- Speed brake of a toy clockwork: it turns off balance, so that its shaft's journal rubs harder in its bearing as speed rises.
- Wanted: about 0.8 g mm out of balance, which gives 0.5 N at 7,800 rpm.
- Seat: a square spigot of 3.6 mm, its corners cut to 4.4, which is staked over a part 0.6 mm thick. It must not turn on the seat.
- Neighbours, measured from the shaft's axis: a flat housing wall at 7.2 mm, a pillar's surface at 8.8, another shaft's at 10.1.
- Closed inside the toy; light oil.
- Quantity: 50,000 a year.

Half a disc puts the most mass to one side within a given sweep. The radius is 6.6 mm, which leaves 0.6 mm to the housing wall for play in the bearings. A round hub of 3.4 mm radius surrounds the seat and leaves 1.2 mm of metal at the square's corners.

Out of balance it has 2/3 × (6.6³ − 3.4³) × 0.6 mm × 0.00785 g/mm³ = 0.78 g mm. At 7,800 rpm, or 817 rad/s, that gives 0.52 N.

The part is flat, 0.6 mm thick as the seat asks, so hole and outline are stamped in one stroke from DC01 strip. This also keeps the balance the same from piece to piece. The square hole has 0.05 mm of play on the spigot and stops the weight from turning. The half disc's corners, at the rim and at the hub, are rounded to 0.8 mm.

CAD program (build123d, mm):

```python
"""Governor weight."""

from build123d import *

SLIP = 0.05
FAST_T = 0.6
SPIGOT_SQUARE = 3.6
SPIGOT_D = 4.4
WEIGHT_R = 6.6
WEIGHT_HUB_R = 3.4


def squared(flats, diameter, play=0):
    """A square whose corners are cut off by a circle."""
    with BuildSketch() as section:
        Rectangle(flats + play, flats + play)
        Circle((diameter + play) / 2, mode=Mode.INTERSECT)
    return section.sketch


with BuildPart() as weight:
    with BuildSketch() as outline:
        Circle(WEIGHT_R)
        split(bisect_by=Plane.YZ)
        Circle(WEIGHT_HUB_R)
        fillet(outline.vertices().filter_by(lambda v: abs(v.X) < 0.01), 0.8)
        add(squared(SPIGOT_SQUARE, SPIGOT_D, SLIP), mode=Mode.SUBTRACT)
    extrude(amount=FAST_T)

result = weight.part
```
